- Closes the gap where a drone's arm enters its body, against spray and a garden hose.
- The arm is an octagonal aluminium tube, 40 mm wide and 35 mm high, with 9 mm cut off each corner both ways. Its width and height hold to ±0.15 mm.
- Datum: the body's flat outer face, at the arm's axis. The face leans 1° from square to the arm, with its top outward. The opening in it is up to 1.1 mm larger than the arm on each side.
- Along the arm, 30 mm outward from that face is free.
- The arm is pushed into the body once at assembly, with this piece already on it, and is pulled out only for repair. No tool reaches the gap.
- Farm chemicals, sun, 0 to 40 °C.
- 8,000 a year.

The seal has to grip the arm and press on the body's face without any fastener, so it is a rubber ring stretched onto the tube. EPDM stands sunlight and water-based sprays. The octagonal bore means it is pressed in a mould.

The bore is 1 mm under the arm on every face, 2 mm across. The tube varies by 0.15 mm and a moulded rubber bore of this size by about 0.3 mm. With only 0.15 mm on every face, 0.3 mm across, some rings would be up to 0.15 mm loose and let water in along the arm. With 1 mm, at least 1.5 mm across is left, so it seals there and stays where it is pushed. The outside is 50 mm round. The opening's corners lie about 23 mm from the axis, so the ring still covers them at the bottom of its grip grooves, at 24.2 mm.

It is 14 mm long and meant to stay pressed 0.6 mm against the body. It does not keep all of that: the squeeze takes about 120 N (3.5 MPa x 810 mm² x 0.6 / 14), while the stretched bore grips the tube with about 40 N. That keeps the ring on the face, though squeezed by only about 0.2 mm. A stretch of 0.3 mm in 40 would grip with under 10 N, and the ring would slide back. The face leans by 0.9 mm over the ring's height, so the ring must be pushed home by hand all round once the arm is in. Thirty shallow grooves round the outside give fingers a hold when it is pushed along the arm.

The model, in CadQuery:

```python
"""Root ring."""

import cadquery as cq

INNER_W, INNER_H, INNER_CUT = 40, 35, 9
RING_D = 50
RING_L = 14


def octagon():
    """The inner arm's outline."""
    w, h = INNER_W / 2, INNER_H / 2
    half = [(w - INNER_CUT, -h), (w, INNER_CUT - h), (w, h - INNER_CUT), (w - INNER_CUT, h)]
    return half + [(-y, -z) for y, z in half]


def make_root_ring():
    return (
        cq.Workplane("XY")
        .circle(RING_D / 2)
        .extrude(RING_L)
        .polarArray(RING_D / 2 + 0.6, 6, 360, 30)
        .circle(1.4)
        .extrude(RING_L, combine="cut")
        .polyline(octagon())
        .close()
        .offset2D(-1, "intersection")  # stretched onto the arm
        .extrude(RING_L, combine="cut")
    )


result = make_root_ring()
```
